When a pool cleaner's pump stops, the dirt inside must not fall back through its floor inlet. Design the non-return closure for one inlet: an upright chimney with a flat top, whose mouth is 7.5 × 100.5 mm and whose rim measures 12 × 105 mm outside. It opens upward under the suction of a pump that draws roughly 17 L/min here, and closes by itself. A bar 7 mm wide runs along one side, its centreline 8.2 mm from the mouth's; two screws hold it, 32 mm to each side of the middle, through collars 5.2 mm across and 0.4 mm high that rest on the chimney's bosses. The water is chlorinated and carries sand. We use 30,000 a year.

A flap that is its own hinge has no pin for sand to jam. Silicone sheet stays soft in pool water, and the flat outline with two holes can be die-cut.

The sheet is 0.5 mm thick. The 0.4 mm collars take the force of the screws, so the bar squeezes the sheet by 20 % and no more. The holes are 5.6 mm, to pass the 5.2 mm collars.

At 105 mm long it covers the rim from end to end. Its free edge lies 1.75 mm beyond the mouth, enough to seat on the rim. About 10 mm stand free of the bar. With a modulus of 2 MPa, lifting the edge by 5 mm takes 8 × 5 × 2 × (0.5³/12)/10.2⁴ = 0.00008 MPa, or 80 Pa: 8 mm of water, which a pump gives easily. The corners are rounded to 3 mm.

The part in build123d (millimetres):

```python
"""Rear flap. The origin is the middle of the cleaner, level with the rim; the mouth's centreline lies at x = 73."""

from build123d import *

INLET_X = 73
INLET_W = 7
INLET_WALL = 2.5
INLETS = {1: (128, (-58, -20, 20, 58)), -1: (100, (-32, 32))}  # front and rear: length, y of the flap's screws
FLAP_SCREW_X = 64.8
FLAP_T = 0.5
COLLAR_D = 5.2
FLAP_X = (FLAP_SCREW_X - 4.7, INLET_X + INLET_W / 2 + 2)


def flap_screws(end):
    return [(FLAP_SCREW_X, y) for y in INLETS[end][1]]


end = -1

with BuildPart() as sheet:
    with BuildSketch():
        with Locations((sum(FLAP_X) / 2, 0)):
            RectangleRounded(FLAP_X[1] - FLAP_X[0], INLETS[end][0] + 2 * INLET_WALL, 3)
        with Locations(flap_screws(end)):
            Circle(COLLAR_D / 2 + 0.2, mode=Mode.SUBTRACT)
    extrude(amount=FLAP_T)

result = sheet.part
```
